- Holds a compressed-air service unit upright behind a service door, so that its gauge shows through the door's window.
- Datum: top front edge of a frame rail, below the middle of the unit; y runs back, z up.
- The rail is a 50 x 50 steel tube with 4 mm corner radii, painted with the frame. It is the only support.
- The unit weighs 1.15 kg and is 160 wide. Its bracket lies against the plane y 44, reaches up to z 417, and has two holes for M4 at x ±40, z 407.
- Knobs stand up to z 423. A hand may push there with 80 N.
- Everything is fitted and serviced from the front.
- One per machine, 24 a year.

A tall, narrow support fixed only at its foot is mostly a bending problem. A hand at the knobs gives 80 N x 0.42 m = 34 N m at the rail. A flat sheet 176 x 2 mm would reach about 290 MPa there and stay bent, as S235 yields at 235. With both sides folded forward to 20 mm depth, the same sheet sees about 73 MPa.

So it is a channel, 176 mm wide to stand 8 mm past the unit on each side, and 425 mm tall to back the whole bracket. Its web puts the bracket at y 44 and ends at y 46, where the rail's flat top ends too. The whole foot therefore stands on flat metal and can be welded.

S235 suits the weld and takes the frame's paint. Nobody can hold a nut behind the panel, so two collars are drawn in the web and tapped M4. They give 3.5 mm of thread in 2 mm sheet.

The model, in FreeCAD:

```python
"""Air panel. A channel, welded upright on the frame rail.

Here y runs up and z to the front. The origin lies on the web's front face, 355 above the rail's top and 60 left of the unit's middle.
"""

import FreeCAD as App
import Part
from FreeCAD import Vector

BASE = 60  # underside of the frame
TUBE = 50
PLATE = 2  # thickness of the panel's sheet
COLLAR_H = 1.5


def both(half, middle=0):
    return (middle - half, middle + half)


def rounded_box(xs, ys, zs, radius):
    """A box with its two lower edges along y rounded."""
    box = Part.makeBox(xs[1] - xs[0], ys[1] - ys[0], zs[1] - zs[0], Vector(xs[0], ys[0], zs[0]))
    edges = [e for e in box.Edges if e.BoundBox.ZMax < zs[0] + 0.01 and e.BoundBox.YLength > 1]
    return box.makeFillet(radius, edges)


def channel(xs, ys, top, t):
    """Bent sheet whose section runs along y. Bends have an inside radius of t."""
    outside = rounded_box(xs, ys, (-t, top), 2 * t)
    inside = rounded_box((xs[0] + t, xs[1] - t), (ys[0] - 1, ys[1] + 1), (0, top + 1), t)
    return outside.cut(inside)


def collar(sheet, places, m, t):
    """Drawn and tapped collars in sheet that lies under the places."""
    low = [place - Vector(0, 0, t + COLLAR_H) for place in places]
    bosses = [Part.makeCylinder((m + t) / 2, COLLAR_H, p) for p in low]
    bores = [Part.makeCylinder(m / 2, t + COLLAR_H, p) for p in low]
    return sheet.multiFuse(bosses).removeSplitter().cut(bores)


AIR_UNIT_Z, AIR_MODULE = 465, 40
AIR_SCREW_M, AIR_SCREW_GRIP = 4, 3
AIR_SCREW_SEATS = [Vector(x, 52, 3) for x in both(AIR_MODULE, 1.5 * AIR_MODULE)]

left, right = both(2 * AIR_MODULE + 8, 1.5 * AIR_MODULE)
panel = channel((left, right), (BASE + TUBE - AIR_UNIT_Z, 70), 18, PLATE)
panel = collar(panel, [seat - Vector(0, 0, AIR_SCREW_GRIP) for seat in AIR_SCREW_SEATS], AIR_SCREW_M, PLATE)

result = panel
Part.show(result)
```
